A street robot charges through a small socket behind a flap in its flank. This part holds the socket. The side cover has to come off without disturbing it or its wires.

x from the centre plane, y forward, z up from the ground. The cover's inner face is at x = 232. Its opening starts at z = 314 and lies behind y = -88 there, -77 near the top. A deck has its underside at z = 355 and ends at x = 220, with two holes for M4 screws from above at x = 203, y = -156 and -100.

The socket needs a 16 mm panel hole at y = -128, z = 334; its head is 19 across and 8 high, and a 19 mm nut goes behind. The flap's inner face is also at x = 232, and carries 6 x 2 magnets at y = -160 and -99, z = 334. A 1 mm cord keeps the flap from getting lost. 60 a year, outdoors.

Since the cover must come away alone, I hang the housing from the deck and let the cover merely lie against it. Pocket, flange and ears point three ways, and only 60 are needed, so it is one PA12 powder print.

The flange is 5 mm thick with its face at x = 232. It starts at z = 300, so it laps 14 mm behind the opening's lower edge and about 13 at the front, and covers most of the gap there from inside.

The pocket is 40 x 32 mm and 16 deep with 3 mm walls. The socket's 8 mm head then stays 8 mm behind the flap. Its hole is 16.4.

Two ears reach in under the deck and take heat-set M4 inserts in holes 10 deep; they are 14 high, which leaves 4 mm below. Two recesses of 6.3 x 2 in the flange hold magnets opposite the flap's, with room for glue. A 2 mm hole in the pocket's back wall takes the cord's knot.

The model, in CadQuery:

```python
"""Charge housing. Screwed under the deck. The side panel only lies against its face, and comes off without it."""

import cadquery as cq

SIDES = (1, -1)  # right, left
FLANK = 235
WALL = 3
CHARGE_AT, CHARGE_X = (-128, 334), 216  # charging socket: y, z, and its wall
CHARGE_EAR, CHARGE_EAR_PITCH = 13, 56  # the socket's housing hangs under the deck by two ears, free of the side panel
TETHER_ROOT = (-143, 323)
TETHER_HOLE = 2
HATCH_MAGNETS = ((-160, 334), (-99, 334))
MAGNET_PLAY = 0.3  # room for glue in the printed pockets
INSERT_HOLE = 5.6
INSERT_DEPTH = 10
DECK_Z = 355
BLOCK_H = 14
BLOCK_BOLT_X = 203


def level(z):
    return cq.Workplane("XY", origin=(0, 0, z))


def upright(x):
    return cq.Workplane("YZ", origin=(x, 0, 0))


def rounded_block(x, at, width, height, radius, depth):
    """A block with rounded corners, from x inwards."""
    return upright(x).center(*at).rect(width, height).extrude(-depth).edges("|X").fillet(radius)


CHARGE_BOLTS = [(BLOCK_BOLT_X, CHARGE_AT[0] + s * CHARGE_EAR_PITCH / 2) for s in SIDES]

face, ear = FLANK - WALL, CHARGE_EAR / 2

ears = (
    level(DECK_Z - BLOCK_H)
    .pushPoints([(u - ear, v) for u, v in CHARGE_BOLTS])
    .box(face - 4 - (BLOCK_BOLT_X - ear), CHARGE_EAR, BLOCK_H, centered=(False, True, False))
)

housing = (
    rounded_block(face, (-115, 326.5), 102, 53, 4, 5)
    .union(rounded_block(face, CHARGE_AT, 46, 38, 7, face - (CHARGE_X - 3)))
    .union(ears)
    .cut(rounded_block(face, CHARGE_AT, 40, 32, 4, face - CHARGE_X))
)

housing = housing.copyWorkplane(level(DECK_Z)).pushPoints(CHARGE_BOLTS).hole(INSERT_HOLE, INSERT_DEPTH)
housing = housing.copyWorkplane(upright(CHARGE_X)).pushPoints([CHARGE_AT]).hole(16.4, 3)
housing = housing.copyWorkplane(upright(CHARGE_X)).pushPoints([TETHER_ROOT]).hole(TETHER_HOLE, 3)
housing = housing.copyWorkplane(upright(face)).pushPoints(HATCH_MAGNETS).hole(6 + MAGNET_PLAY, 2)

result = housing
```
